This part holds the optics of a small interferometer in line. Origin: centre of the housing's floor; x rearward, beam at 11.5 mm height.

- Cemented prism block, 5 mm high, centred on the beam height; locate it by its faces x = -15 (y 2.5 to 13.5) and y = -3.5 (x -21 to -16).
- Glass ball, 8 mm, centre (-24.5, 8), without adjustment.
- Collimator, 4 mm across, x -12 to 6, y = 11; turned in place, then held.
- Circuit board, underside at 16 mm, M2 screws at (-29, 13), (-7, -13.5), (14, -12.5), (14, 5); open above (-3, 15).
- Photodiodes hang to 9.25 mm.
- M3 threads in the floor at (-9, -2), (6, ±12), for M3 x 10 screws that reach 4.5 mm in.

Room: x -34 to 20, y ±18, corners R5.5; a screwed plug in the side wall stands in to y = -17.5, at x 2.5 to 14.5 and 2 to 14 mm height. The housing is aluminium, 15 to 30 °C; stray light spoils the signal. 200 a year.

Everything that must line up gets its seat in one piece, milled from 6061 so that it grows with the housing; pegs and ball seat are cut in one set-up. Black anodising takes up stray light.

The prisms stand on a deck 9 mm high, which puts their middle at beam height and passes 0.25 mm under the photodiodes. Three 2 mm pegs, 1 mm tall, touch the two given faces, two on one and one on the other, so the block has a single position. The ball drops into a 90 degree cone 3.16 mm deep, which fixes its centre in all directions without a screw.

The collimator passes through a 4 mm bore in a post 15.5 mm tall. A 1 mm slit and one M2 screw from above close the bore, so it can be turned for most light first. Four 4.5 mm bosses carry the board at 16 mm. The foot under the M3 heads is 5.5 mm thick, which leaves the screws their 4.5 mm in the floor.

The model, in build123d:

```python
"""Optics carrier."""

from math import sqrt
from build123d import *

COARSE = {2: 0.4, 3: 0.5, 4: 0.7, 5: 0.8}  # ISO metric pitches
CLEAR = {2: 2.4, 3: 3.4, 4: 4.5, 5: 5.5}  # clearance holes
PIVOT_X = -32.5
M3_CBORE = 6
BEAM_H = 21  # over the housing's underside
M2_DEPTH = 6
CAVITY_L = 68
CAVITY_W = 36
FLOOR_T = 9.5
LEAD_Y = 11
CARRIER_FRONT, CARRIER_REAR, CARRIER_W, CARRIER_R, FOOT_T = -33, 19, 34, 5, 5.5
CUBE, WAVEPLATE_T, GLASS_BALL = 5, 1, 8
AXIS_H = BEAM_H - FLOOR_T
DECK_H = AXIS_H - CUBE / 2
BOSSES, BOSS_D, BOSS_H = [(-29, 13), (-7, -13.5), (14, -12.5), (14, 5)], 4.5, 16
CARRIER_SCREWS = [(-9, -2), (6, 12), (6, -12)]
COLLIMATOR_D = 4
POST_FRONT, POST_REAR, POST_W, POST_H, POST_R = -7, 1, 9.5, 15.5, 1
CLAMP_AT = ((POST_FRONT + POST_REAR) / 2, 15)
SLIT = 1
MAIN_X = -24.5
STEP = CUBE + WAVEPLATE_T
RHOMBOID_X = MAIN_X + STEP + WAVEPLATE_T
PEG_D, PEG_H = 2, 1  # three pegs on the deck locate the block
PEGS = [*[(RHOMBOID_X + (CUBE + PEG_D) / 2, y) for y in (3.5, 12.5)], (RHOMBOID_X, (CUBE + PEG_D) / 2 - STEP)]
REFERENCE_AT = (MAIN_X, MAIN_X - PIVOT_X)  # as far from the main cube, at (MAIN_X, 0), as the bearing under the housing on which the head tilts, at (PIVOT_X, 0): both arms grow alike when warm
REFERENCE_CONE = GLASS_BALL / 2 * sqrt(2) - CUBE / 2  # depth of its 90 degree seat
DOWN = (Align.CENTER, Align.CENTER, Align.MAX)
UP = (Align.CENTER, Align.CENTER, Align.MIN)


def bore(d, depth):
    """A flat-bottomed hole down from the current places."""
    Cylinder(d / 2, depth, align=DOWN, mode=Mode.SUBTRACT)


def tapped(d, depth):
    """A blind coarse thread, with the tap drill three pitches deeper."""
    bore(d, depth)
    bore(d - COARSE[d], depth + 3 * COARSE[d])


def slab_outline(front, rear, width, radius):
    with BuildSketch() as outline:
        with Locations(((front + rear) / 2, 0)):
            RectangleRounded(rear - front, width, radius)
    return outline.sketch


def post_outline():
    return Pos(0, (CARRIER_W - POST_W) / 2) * slab_outline(POST_FRONT, POST_REAR, POST_W, POST_R)


with BuildPart() as carrier:
    extrude(slab_outline(CARRIER_FRONT, CARRIER_REAR, CARRIER_W, CARRIER_R), DECK_H)
    with Locations((POST_REAR, 0, FOOT_T)):
        Box(CAVITY_L, CAVITY_W, DECK_H, align=(Align.MIN, Align.CENTER, Align.MIN), mode=Mode.SUBTRACT)
    extrude(post_outline(), POST_H)
    with Locations(*PEGS):
        Cylinder(PEG_D / 2, DECK_H + PEG_H, align=UP)
    with Locations((*REFERENCE_AT, DECK_H)):
        Cone(0, REFERENCE_CONE, REFERENCE_CONE, align=DOWN, mode=Mode.SUBTRACT)
    with Locations(*BOSSES):
        Cylinder(BOSS_D / 2, BOSS_H, align=UP)
        with Locations((0, 0, BOSS_H)):
            tapped(2, M2_DEPTH)
    with Locations((0, 0, DECK_H)), Locations(*CARRIER_SCREWS):
        bore(M3_CBORE, DECK_H - FOOT_T)
        bore(CLEAR[3], DECK_H)
    with Locations(Plane.YZ.offset(POST_REAR)), Locations((LEAD_Y, AXIS_H)):
        bore(COLLIMATOR_D, POST_REAR - POST_FRONT)
    with Locations((POST_FRONT, LEAD_Y, AXIS_H)):
        Box(POST_REAR - POST_FRONT, POST_W, SLIT, align=(Align.MIN, Align.MIN, Align.CENTER), mode=Mode.SUBTRACT)
    with Locations((*CLAMP_AT, POST_H)):
        bore(CLEAR[2], POST_H - AXIS_H)
    with Locations((*CLAMP_AT, AXIS_H)):
        tapped(2, M2_DEPTH)

result = carrier.part
```
